- Thumb lever that pulls a quadcopter's folding arm joint shut, and stays shut in flight.
- Datum: axis of an 8.9 mm cross barrel on the lock bolt, lever shut; x outward along the arm.
- The bolt runs through the barrel's middle along x. Its springs and nut, 10 mm wide, reach to x 13, its tip to 15.
- Reaction: two hardened buttons, 6 mm wide, 7.5 mm either side of the bolt, faces at x -8.2.
- The arm's rib, 8 mm wide, has its top 6 mm below the axis and ends at x 40.
- On the rib stands a catch block, 8 mm wide, x 24 to 34. Its sprung 3.4 mm pin sticks out 3 mm further, at axis height, and must snap over the shut lever.
- Load: 1,300 N in the bolt; thumb force about 50 N. Open, the bolt must swing free.
- Rain and grit; 800 a year.

Two cams of 7 mm radius turn on the barrel, 1.2 mm off centre. Near centre the thumb works almost only against friction, on the buttons and on the barrel: 1,300 x 0.15 x (8.2 + 4.5) / 52 = 48 N at the tip. That takes grease on the cams and the barrel: dry, at 0.3 or more, the thumb needs at least 95 N. Shut, the cams stand 10 degrees past centre, so the bolt's pull holds the lever down on the rib. Opened by 105 degrees, they give way by 1.3 mm.

The cams are thickest towards the buttons, with 3.7 mm of metal outside the barrel's hole. That is where the load passes.

A slot 10.6 mm wide clears springs, nut and catch block. Behind the block the two sides join in a 4 mm bar, and the catch pin snaps out just above it. A conical ramp under the bar's edge pushes the pin aside as the lever shuts. The tip rises 3 mm and reaches 12 mm past the rib, so a finger gets under it.

I mill it from 7075-T6, 19.4 mm wide, and hard anodise it against wear. At the slot's end 50 N gives about 40 MPa.

The part in CadQuery (millimetres):

```python
"""Lock lever. Its two cams pull the arm's joint shut with 50 N at its tip, and stop past centre. A ramp under its bar pushes the catch aside as it shuts.

The origin lies on the arm's axis, at the joint's face: x runs outward, y from the arm toward the lever, z along the barrel, whose axis is at x 25.7, y 25.5."""

import math
import cadquery as cq

SLEEVE_R = 16.5
TONGUE_SEAT = 16
LOCK_Y = 25.5
LOCK_EDGE = 32
REST = 1.5
CAM_R = 7
CAM_THROW = 1.2
PAST_CENTRE = 10
BARREL_D = 9
LEVER_GAP = 5.3
LEVER_HALF = 9.7
LEVER_BAR = 4
LEVER_KNEE = 68
LEVER_TIP = (78, 3)
KEEL_Y = 19.5
CATCH_LUG = (50, 59, 29.5)
CATCH_COLLAR = (6, 1)
CATCH_PLAY = 0.4


def tan(degrees):
    return math.tan(math.radians(degrees))


CAM_AT = (TONGUE_SEAT + REST + CAM_R, LOCK_Y + CAM_THROW * math.sin(math.radians(PAST_CENTRE)))
BARREL_AT = CAM_AT[0] + CAM_THROW * math.cos(math.radians(PAST_CENTRE))
CATCH_FACE = CATCH_LUG[1] + CATCH_COLLAR[1]
LEVER_EDGE = CATCH_FACE + CATCH_PLAY
RAMP_AT, RAMP_DEPTH = LEVER_EDGE - 2.4, 7.7  # axis and depth of a 60 degree cone


def cam(degrees):
    """The point of the cam's rim at an angle."""
    a = math.radians(degrees)
    return (CAM_AT[0] + CAM_R * math.cos(a), CAM_AT[1] + CAM_R * math.sin(a))


top, (tip, rise) = KEEL_Y + LEVER_BAR, LEVER_TIP

lever = (
    cq.Workplane("XY")
    .workplane(offset=-LEVER_HALF)
    .moveTo(*cam(75))
    .threePointArc(cam(172.5), cam(270))
    .lineTo(LEVER_EDGE, KEEL_Y)
    .lineTo(LEVER_KNEE, KEEL_Y)
    .lineTo(tip, KEEL_Y + rise + 1)
    .lineTo(tip, top + rise)
    .lineTo(LEVER_KNEE, top)
    .lineTo(LEVER_EDGE, top)
    .close()
    .extrude(2 * LEVER_HALF)
)
lever = lever.edges("|Z").edges(">X").fillet(1.2)
lever = (
    lever.edges("|Z")
    .filter(
        lambda e: (e.Center().x > LEVER_EDGE - 0.1 and abs(e.Center().y - top) < 0.01)
        or abs(e.Center().x - LEVER_KNEE) < 0.01
    )
    .fillet(8)
)

slot = (
    cq.Workplane("XY", origin=(TONGUE_SEAT - 5, SLEEVE_R, 0))
    .box(
        LEVER_EDGE - (TONGUE_SEAT - 5),
        LOCK_EDGE + 1 - SLEEVE_R,
        2 * LEVER_GAP,
        centered=(False, False, True),
    )
    .edges("|Y")
    .fillet(1.6)
)
ramp = (
    cq.Workplane("ZX", origin=(RAMP_AT, KEEL_Y, 0))
    .circle(RAMP_DEPTH * tan(30))
    .extrude(LEVER_BAR, taper=30)
)
barrel = (
    cq.Workplane("XY", origin=(BARREL_AT, LOCK_Y, 0))
    .circle(BARREL_D / 2)
    .extrude(LEVER_HALF, both=True)
)

result = lever.cut(slot).cut(ramp).cut(barrel)
```
